An optical encoder on a servo motor needs a body that holds bearings, mask and detector true to each other. Datum: the mask's seat, z = 0, rearward positive, on the shaft's axis. 30,000 a year.

- Two 6801 bearings (12 x 21 x 5): one ends at z = -1, the other starts at z = -12.5. A wave spring between them pushes them apart.
- Glass mask, 12 mm wide, inner edge ground to 13.5 mm radius. Light passes at (0, -17).
- A disc 39 mm across turns at z = 0.7, on a shaft seat 17 mm across that begins at z = -0.5.
- Detector board: rear face at z = -4, M2 screws at (±11.5, -17.5). Its 5 mm square chip, 0.9 mm high, lies under the light. Ten pins pass rearward at y = -22.5, 1.27 mm apart.
- Anti-rotation plate: rear face at z = -7.4, M3 screws at (±15, 11).
- Dust ring: 54 mm outside, 51.6 mm inside; M2 screws at (±21.5, ±10).

Accuracy rests on the bearing bore and the mask's register sharing one axis. The housing is die cast in A380; the hub is turned together with the bore, and then holds the part while the deck is turned.

- The 21.02 mm bore runs straight to a 1.3 mm lip with an 18.6 mm hole. The rear bearing stops there, which fixes the disc's height. The other slides under the spring.
- The hub is turned to 25 mm across over its front 4.5 mm, with a 2 mm wall. Behind that it stays as cast, about 26 mm across.
- The deck is 3 mm thick. A register 27 mm across and 0.3 mm high meets the mask's ground edge and sets its radius and skew.
- A 51.4 mm step centres the dust ring.
- Standoffs 1 mm high carry the detector board. A pocket 0.5 mm deep keeps the metal 0.6 mm off the chip, and a 5 mm hole passes the light.
- Two bosses, 4.4 mm high, reach the anti-rotation plate.
- A slot lets the ten pins through.

The model, in CadQuery:

```python
"""Encoder housing."""

import math
import cadquery as cq

BRACKET_Z = 106
BRACKET_T = 5
LEAD_IN = 0.4
PLAY = 0.02
STOCK, FACE_STOCK, DRAFT, CORE_DRAFT, ROOT_R = 0.3, 0.8, 1.2, 3, 0.8  # die castings
SCREW_BOSS_D = 6
ENCODER_BEARING = (12, 21, 5, 14.9, 15.3)
POST_H = 8
DECK_Z = 127
HOUSING_T = 3
HOUSING_D = 54
HOUSING_Z = DECK_Z - HOUSING_T
HOUSING_HUB_D, HOUSING_HUB_L, HOUSING_LIP, REGISTER, HOUSING_STEP = 25, 10, (18.6, 1), (27, 0.3), 1
STANDOFF, LIGHT_HOLE_D, HEADER_SLOT = (5, 1), 5, (14.6, 2.6)
FLEXURE_Z = BRACKET_Z + BRACKET_T + POST_H
FLEXURE_T = 0.6
FLEXURE_BOSS = (15, 11)
LIP_Z = DECK_Z - HOUSING_LIP[1]
HUB_TURNED_Z = FLEXURE_Z - HOUSING_Z - 0.5
TRACK_R = 17
DETECTOR_SCREW = (11.5, -17.5)
CHIP_POCKET_W, CHIP_POCKET_DEPTH, CHIP_POCKET_DRAFT = 6.6, 0.5, 15
HEADER_Y = -22.5
DUST_WALL = 1.2
DUST_SCREW = (21.5, 10)
DUST_PLAY = 0.2
DECK_D = HOUSING_D - 2 * DUST_WALL - DUST_PLAY


def lean(height, angle):
    return height * math.tan(math.radians(angle))


FLEXURE_BOSS_POINTS = [(i * FLEXURE_BOSS[0], FLEXURE_BOSS[1]) for i in (1, -1)]
DUST_POINTS = [(i * DUST_SCREW[0], j * DUST_SCREW[1]) for i, j in ((1, 1), (-1, 1), (-1, -1), (1, -1))]
DETECTOR_POINTS = [(i * DETECTOR_SCREW[0], DETECTOR_SCREW[1]) for i in (1, -1)]


def turned(points, rounds=()):
    """A solid revolved about z, from (radius, z) corners; rounds: (index of a corner, radius)."""
    sketch = cq.Sketch().polygon([*points, points[0]])
    for index, radius in rounds:
        corner = cq.selectors.NearestToPointSelector((*points[index], 0))
        sketch = sketch.reset().vertices(corner).fillet(radius)
    return cq.Workplane("XZ").placeSketch(sketch.reset()).revolve(360, (0, 0, 0), (0, 1, 0))


def hanging_cones(points, tip_r, root_r, height):
    """Drafted bosses that hang from z = 0."""
    cone = cq.Solid.makeCone(root_r, tip_r, height, cq.Vector(0, 0, 0), cq.Vector(0, 0, -1))
    return cq.Workplane("XY").pushPoints(points).eachpoint(lambda loc: cone.moved(loc))


def housing_casting():
    """The encoder housing as cast; z = 0 is the underside of its deck."""
    top, nose, hub = HOUSING_T + FACE_STOCK, -HOUSING_HUB_L - STOCK, HOUSING_HUB_D / 2 + STOCK
    seat, lip, floor = ENCODER_BEARING[1] / 2 - STOCK, HOUSING_LIP[0] / 2 - STOCK, LIP_Z - HOUSING_Z - STOCK
    boss_h = HOUSING_Z - FLEXURE_Z - FLEXURE_T
    body = turned([(seat, nose), (hub, nose), (hub + lean(-nose, DRAFT), 0), (HOUSING_D / 2, 0), (HOUSING_D / 2 + lean(top, 2), top), (lip - 0.1, top),
                   (lip, floor), (seat - 0.4, floor)], [(2, 0.5), (7, 0.5)])
    # Bosses for the flexure, and standoffs for the detector board
    bosses = hanging_cones(FLEXURE_BOSS_POINTS, SCREW_BOSS_D / 2, SCREW_BOSS_D / 2 + lean(boss_h, CORE_DRAFT), boss_h)
    standoffs = hanging_cones(DETECTOR_POINTS, STANDOFF[0] / 2 - 0.1, STANDOFF[0] / 2, STANDOFF[1])
    chip_pocket = (
        cq.Workplane("XY", origin=(0, -TRACK_R, 0))
        .placeSketch(cq.Sketch().rect(CHIP_POCKET_W, CHIP_POCKET_W).vertices().fillet(ROOT_R).reset())
        .extrude(CHIP_POCKET_DEPTH, taper=CHIP_POCKET_DRAFT)
    )
    header_slot = cq.Workplane("XY", origin=(0, HEADER_Y, 0)).slot2D(*HEADER_SLOT).extrude(top, taper=-CORE_DRAFT)
    return body.union(bosses).union(standoffs).cut(chip_pocket).cut(header_slot)


def housing_bore():
    """Radius and z of the bore's corners: the front bearing slides in it, and the rear one is bonded against the lip."""
    seat, nose, floor, lip = (ENCODER_BEARING[1] + PLAY) / 2, -HOUSING_HUB_L, LIP_Z - HOUSING_Z, HOUSING_LIP[0] / 2
    return [(seat + LEAD_IN, nose), (seat, nose + LEAD_IN), (seat, floor), (lip, floor), (lip, HOUSING_T + FACE_STOCK)]


def housing_deck():
    """Radius and z of the deck's corners: the dust ring's pilot, the mask's seat, and the register that its inner edge stops on."""
    pilot, register, top = DECK_D / 2, REGISTER[0] / 2, HOUSING_T + REGISTER[1]
    return [(HOUSING_D / 2 + 1, HOUSING_T - HOUSING_STEP), (pilot, HOUSING_T - HOUSING_STEP), (pilot, HOUSING_T - 0.3), (pilot - 0.3, HOUSING_T),
            (register, HOUSING_T), (register, top), (HOUSING_LIP[0] / 2 - 1, top)]


hub, nose, grip, top = HOUSING_HUB_D / 2, -HOUSING_HUB_L, HUB_TURNED_Z, HOUSING_T + FACE_STOCK
part = (
    housing_casting()
    .cut(turned([(0, nose - 1), (hub + 1, nose - 1), (hub + 1, grip), (hub, grip), (hub, nose), *housing_bore(), (0, top)]))
    .cut(turned([*housing_deck(), (HOUSING_LIP[0] / 2 - 1, top), (HOUSING_D / 2 + 1, top)]))
)
for points, d in ((FLEXURE_BOSS_POINTS, 3), (DUST_POINTS + DETECTOR_POINTS, 2), ([(0, -TRACK_R)], LIGHT_HOLE_D)):
    part = part.cut(cq.Workplane("XY").pushPoints(points).circle(d / 2).extrude(HOUSING_HUB_L, both=True))

result = part
```
